Loaded trays, 20 kg in all, slide broadside onto a lift from a shelf across an open gap. They run on 25 mm wide aluminium skids and are steered by fences at their ends. Bare metal would gall and mark, so both the supports and the fences need a lining; one part should do for both.

The seat is 770 long. M5 threads or holes lie on its centreline at 30, 70, 385, 700 and 740 from one end. The skid runs 8 mm above the support. At the fence, 10 mm lies between seat and tray end, and the tray wants 2 mm of play. About 30 mm of width is free. Each tray has four skids, but over the first 650 only the outer two are supported, and they carry all the weight. No grease: the air is full of lint. Make 240 a year.

Dry sliding on aluminium points to HDPE: it needs no grease, and is cheap as strip. The load is small, about 100 N on each of the two skid lines.

Thickness is 8 mm. That brings the support up to the skid's height, and on the fence it leaves 10 − 8 = 2 of play. Width is 25, the same as the skid.

The tray arrives over a gap and may be a little low or to one side, so each end slopes at 30°, about 14 mm long. The screw pattern is symmetrical and both ends slope, so the strip fits either way round, on both sides and on both seats.

It is sawn from stock strip, then drilled and countersunk. The 12.2 mm mouths let the M5 heads lie half a millimetre under the surface, out of the skid's way.

The part in CadQuery (millimetres):

```python
"""Outer strip."""

import math
import cadquery as cq

NEAR, FAR = -1, 1
SIDES = (NEAR, FAR)
CLEAR = {3: 3.4, 4: 4.5, 5: 5.5, 6: 6.6, 8: 9, 10: 11}
WEAR, RAMP = (25, 8), 30
LIFT_END = -320  # more than a finger's 25 from the shelf and all that is fixed to it
OUTER_X = (LIFT_END, 450)
OUTER_SCREWS = (-290, -250, 65, 380, 420)


def strip(section, span, screws, ramps=SIDES):
    """Lies along x on countersunk screws; the ends listed slope, to lead the tray on."""
    (x0, x1), (width, t) = span, section
    left, right = (t / math.tan(math.radians(RAMP)) * (i in ramps) for i in SIDES)
    return (
        cq.Workplane("XZ")
        .polyline([(x0, 0), (x1, 0), (x1 - right, t), (x0 + left, t)])
        .close()
        .extrude(width / 2, both=True)
        .faces(">Z")
        .workplane(origin=(0, 0, t))
        .pushPoints([(x, 0) for x in screws])
        .cskHole(CLEAR[5], 12.2, 90)
    )


def make_outer_strip():
    """One lies on each support, and one lines its fence. The seat is z = 0, the centreline y = 0, and the end that the holes are measured from x = -320."""
    return strip(WEAR, OUTER_X, OUTER_SCREWS)


result = make_outer_strip()
```
